Fourteen 15 mL conical tubes stand on this base in a centrifuge bucket. At speed each presses down with about 700 N, and its tip is only 4 mm across. The cone widens to 15.6 mm over 22 mm.

Angles are from the line of the lifting strap. Tubes stand at 40 mm radius at 17.5, -17.5, -52.4, -87.3 and -122.2 degrees, at 16 mm at -52.4 and at 17.9 mm at 37.6, each repeated opposite.

The strap, 5 mm wide and 3.5 mm thick, lies on the bucket's floor beneath you and rises with its inner faces at 46 mm radius and a 17.5 mm inner corner. The bucket is 103 mm across at the floor, with a 23 mm corner, and widens by 0.55 degrees a side. The first rack disk rests on you 29.5 mm above the floor. Autoclaved at 121 °C. 4,000 a year.

On its tip alone a tube would press with 700 / 12.6 mm² = 56 MPa and punch through itself or its support. Bedding the whole cone spreads the load over the tube's full section, under 4 MPa. Each pocket therefore follows the full 22 mm cone, 0.1 mm larger in radius, and starts 7.5 mm above the floor. The four inner pockets have all of that as solid cushion. Under the ten outer ones the base's rounded corner leaves 4.3 mm below the middle of the tip and 2.3 mm at the thinnest, where the bucket's own corner backs the rubber.

The material has to settle to the tube's shape yet not flow away under it. EPDM of 90 Shore A does both and stands repeated autoclaving. It is compression-moulded, and all pockets open upwards, so nothing is undercut.

The outside leaves about 0.5 mm a side to the bucket and follows its taper and corner. A groove 5.3 mm wide wraps round the base for the strap, so base and strap share the bucket's floor.

The model, in CadQuery:

```python
"""Adapter base."""

from math import asin, cos, degrees, radians, sin, sqrt, tan
import cadquery as cq

FLOOR_CORNER = 23
BORE_R = 51.5
SLEEVE_DRAFT = 0.55
TUBE_CONE = 22
TUBE_CONE_R = 7.8
TUBE_TIP_R = 2
ADAPTER_R = BORE_R - 0.2
CUSHION = 7.5
BASE_H = CUSHION + TUBE_CONE  # hard rubber, 90 Shore A, beds the tubes' whole cones
HOLE_PITCH = 24
HOLE_RING = 40
HOLE_STEP = 2 * degrees(asin(HOLE_PITCH / 2 / HOLE_RING))
BAIL_R, BAIL_T, BAIL_W, BAIL_H, BAIL_PLAY = 49.5, 3.5, 5, 121, 0.15
BAIL_IN, BAIL_CORNER = BAIL_R - BAIL_T, FLOOR_CORNER - (BORE_R - BAIL_R)


def lean(height, angle):
    return height * tan(radians(angle))


def tube_places():
    """Two arcs of five round a rhombus of four; the bail passes between the last two of each arc."""
    middle, short = -1.5 * HOLE_STEP, HOLE_RING - HOLE_PITCH
    half = [(HOLE_RING, middle + i * HOLE_STEP) for i in range(-2, 3)] + [(short, middle), (sqrt(HOLE_PITCH ** 2 - short ** 2), middle + 90)]
    return [(r * cos(radians(a + turn)), r * sin(radians(a + turn))) for r, a in half for turn in (0, 180)]


def bail_section(width):
    """The inside of the bail's U, which wraps the base like a strap."""
    return (
        cq.Workplane("XY", origin=(0, 0, BAIL_T))
        .box(2 * BAIL_IN, width, BAIL_H - BAIL_T, centered=(True, True, False))
        .faces("<Z")
        .edges("|Y")
        .fillet(BAIL_CORNER - BAIL_T)
    )


floor_r = ADAPTER_R - lean(BASE_H, SLEEVE_DRAFT)
# length that the rounded floor corner takes from the floor and from the wall
corner = (FLOOR_CORNER - 0.2) * tan(radians((90 - SLEEVE_DRAFT) / 2))

base = (
    cq.Workplane("XZ")
    .lineTo(floor_r - corner, 0)
    .tangentArcPoint(
        (floor_r + corner * sin(radians(SLEEVE_DRAFT)), corner * cos(radians(SLEEVE_DRAFT))),
        relative=False,
    )
    .lineTo(ADAPTER_R, BASE_H)
    .lineTo(0, BASE_H)
    .close()
    .revolve(360, (0, 0, 0), (0, 1, 0))
)

# groove for the bail
groove_w = BAIL_W + 2 * BAIL_PLAY
groove = cq.Workplane("XY").box(3 * ADAPTER_R, groove_w, 3 * BASE_H).cut(bail_section(groove_w))
base = base.cut(groove)

cone = cq.Solid.makeCone(TUBE_TIP_R + 0.1, TUBE_CONE_R + 0.1, TUBE_CONE)
tubes = (
    cq.Workplane("XY", origin=(0, 0, CUSHION))
    .pushPoints(tube_places())
    .eachpoint(lambda place: cone.moved(place), useLocalCoordinates=True)
)

result = base.cut(tubes)
```
